A hollow belt pulley in the robot's elbow has a rim on one side only. We need its second rim, which goes on after the pulley is in place and keeps a 9 mm wide belt from walking off.

All sizes are from the pulley's axis. The teeth are 38.65 mm over their tips, and the belt's back runs at 42 mm diameter. The bore is 21 mm. Four through holes for M3 screws lie on a 28 mm circle, at 45° to the main axes; the same screws hold the pulley to the reducer behind it. A plastic cable sleeve of 19.9 mm diameter passes through the middle and hardly turns, while the pulley runs at up to 3,450 rpm. The motor's pulley, 42 mm over its own rim, turns 50 mm away in the same plane. Yearly need: 300.

The rim has to stand above the tooth tips, clear the sleeve and share the pulley's screws. A flat disc does all three. It is laser-cut from 1.5 mm mild steel and zinc-plated.

Its 42 mm diameter stands 1.7 mm above the tips, level with the belt's back, so the belt's whole edge can bear on it. Towards the motor's pulley that leaves 50 − 21 − 21 = 8 mm.

The middle hole is 21.5 mm, slightly larger than the pulley's bore, so a small misalignment leaves no edge standing into it. Round the 19.9 mm sleeve there is 0.8 mm all round. Four 3.4 mm holes on the 28 mm circle take the M3 screws, so the rim needs no fastening of its own.

The model, in build123d:

```python
"""J4 hollow pulley disc."""

import math
from collections import namedtuple
from build123d import *

CLEARANCE = {3: 3.4, 4: 4.5, 5: 5.5, 6: 6.6, 8: 9, 10: 11}


def polar(radius, angle, about=(0, 0)):
    return about[0] + radius * math.cos(math.radians(angle)), about[1] + radius * math.sin(math.radians(angle))


def circle_of(count, d, first=0):
    return [polar(d / 2, first + 360 * k / count) for k in range(count)]


Motor = namedtuple("Motor", "watts frame pilot circle screw flange shaft reach key key_length end_screw stator brake encoder grams")
M750 = Motor(750, 80, 70, 90, 6, 8, 19, 35, 6, 22, 6, 86, 28, 20, 2800)
M1000 = M750._replace(watts=1000, stator=97, grams=3200)
M400 = Motor(400, 60, 50, 70, 5, 7, 14, 30, 5, 18, 5, 70, 28, 20, 1550)
M200 = Motor(200, 60, 50, 70, 5, 7, 14, 30, 5, 18, 5, 52, 28, 20, 1200)
M100 = Motor(100, 40, 30, 46, 4, 6, 8, 25, 2, 12, 3, 52, 26, 18, 650)
SHAFT_COLLAR = 4
Reducer = namedtuple("Reducer", "size d hub bore screw outer inner neck ring pilot pilot_height grams")
R32 = Reducer(32, 142, 110, 36, 5, 132, 100, 22, 24, 116, 3, 3150)
R20 = Reducer(20, 90, 70, 21, 3, 84, 62, 19, 14, 74, 3, 980)
R17 = Reducer(17, 80, 60, 19, 3, 74, 54, 16, 10, 64, 3, 650)
INPUT_SCREWS = 4
INPUT_WALL = 7
INPUT_PROUD = 2.5
Belt = namedtuple("Belt", "pitch pulley wheel teeth width face run_out", defaults=(0,))
BELT1, BELT2, BELT3 = Belt(5, 40, 40, 82, 12, 13.5), Belt(5, 40, 40, 107, 15, 15, 0.8), Belt(5, 20, 25, 99, 12, 13.5)
BELT4, BELT5 = Belt(5, 25, 25, 45, 9, 10.2), Belt(3, 40, 40, 125, 6, 7.2)
Groove = namedtuple("Groove", "pitch_line depth root tip back")  # the pitch line over the tips; depth, root and tip radius; the belt's back
HTD = {5: Groove(0.57, 2.16, 1.56, 0.48, 1.7), 3: Groove(0.38, 1.28, 0.91, 0.3, 1.2)}
PULLEY_FLANGE, PULLEY_PROUD, PULLEY_RECESS = 1.5, 0.3, 1.5


def length_of(reducer):
    return reducer.neck + reducer.ring


def input_end(reducer):
    return length_of(reducer) + reducer.pilot_height + INPUT_PROUD


J1_TEETH_END = 23
J4_OUTPUT = 152
J4_MOTOR_FACE = 61.7
CENTRE = [(0, 0)]
Cut = namedtuple("Cut", "name kind side top bottom size spots inside", defaults=(CENTRE, 0))
Round = namedtuple("Round", "outer inner cuts", defaults=((), ()))


def stairs(z, *steps, inside=False, edge=0.4):
    """A contour of steps (diameter, up to z), with a lead-in on each edge that stands out."""
    out, points = -1 if inside else 1, []
    for k, (d, end) in enumerate(steps):
        before, after = (not 0 <= i < len(steps) or (d - steps[i][0]) * out > 2 * edge for i in (k - 1, k + 1))
        points += [(d / 2 - out * edge, z), (d / 2, z + edge)] if before else [(d / 2, z)]
        points += [(d / 2, end - edge), (d / 2 - out * edge, end)] if after else [(d / 2, end)]
        z = end
    return points


def input_spots(r):
    return circle_of(INPUT_SCREWS, r.bore + INPUT_WALL, 45)


Pulley = namedtuple("Pulley", "belt blank top end motor reducer rim")


def tip_diameter(belt):
    return round(belt.pulley * belt.pitch / math.pi - 2 * HTD[belt.pitch].pitch_line, 2)


def rim_diameter(belt):
    return round(tip_diameter(belt) + 3.6)


def keyed_pulley(belt, m, rim=True, teeth_end=None):
    """z counts from the motor's face."""
    end, hub = m.reach + PULLEY_PROUD, m.shaft + 10
    top, nose = (teeth_end, [(hub, end)]) if teeth_end else (end, [])
    foot = top - belt.face - belt.run_out
    outer = stairs(SHAFT_COLLAR, (hub, foot - PULLEY_FLANGE), (rim_diameter(belt), foot), (tip_diameter(belt), top), *nose, edge=0.3)
    return Pulley(belt, Round(outer, stairs(SHAFT_COLLAR, (m.shaft, end), inside=True, edge=0.3)), top, end, m, None, rim)


def hollow_pulley(belt, r, hub=0):
    """z counts from the end of the reducer's input shaft."""
    top = hub + PULLEY_FLANGE + belt.face
    outer = stairs(-PULLEY_RECESS, (rim_diameter(belt), top - belt.face), (tip_diameter(belt), top), edge=0.3)
    inner = stairs(-PULLEY_RECESS, (r.bore + 2 * INPUT_WALL, 0), (r.bore, top), inside=True, edge=0.3)
    return Pulley(belt, Round(outer, inner, [Cut("screws", "drill", "+Z", top, -0.5, CLEARANCE[3], input_spots(r))]), top, top, None, r, True)


J4_HUB = J4_OUTPUT - input_end(R20) - PULLEY_FLANGE - (J4_MOTOR_FACE + M200.reach + PULLEY_PROUD)
PULLEYS = {
    "J1 motor pulley": keyed_pulley(BELT1, M750, False, J1_TEETH_END), "J1 hollow pulley": hollow_pulley(BELT1, R32),
    "J2 pulley": keyed_pulley(BELT2, M1000, True, M1000.reach + PULLEY_PROUD - BELT2.run_out), "J3 pulley": keyed_pulley(BELT3, M400, False), "J3 input pulley": keyed_pulley(BELT3._replace(pulley=BELT3.wheel), M400),
    "J4 motor pulley": keyed_pulley(BELT4, M200, False), "J4 hollow pulley": hollow_pulley(BELT4, R20, J4_HUB),
    "J5 motor pulley": keyed_pulley(BELT5, M100), "J5 hollow pulley": hollow_pulley(BELT5, R17),
}


def pulley_disc(p):  # the pulley's second rim
    holes = [(CLEARANCE[p.motor.end_screw], CENTRE)] if p.motor else [(p.reducer.bore + 0.5, CENTRE), (CLEARANCE[3], input_spots(p.reducer))]
    return rim_diameter(p.belt) if p.rim else p.motor.shaft + 10, holes


def disc(name, **changes):
    d, holes = pulley_disc(PULLEYS[name]._replace(**changes))
    with BuildPart() as part:
        with BuildSketch():
            Circle(d / 2)
            for size, spots in holes:
                with Locations(*spots):
                    Circle(size / 2, mode=Mode.SUBTRACT)
        extrude(amount=PULLEY_FLANGE)
    return part.part


result = disc('J4 hollow pulley')
```
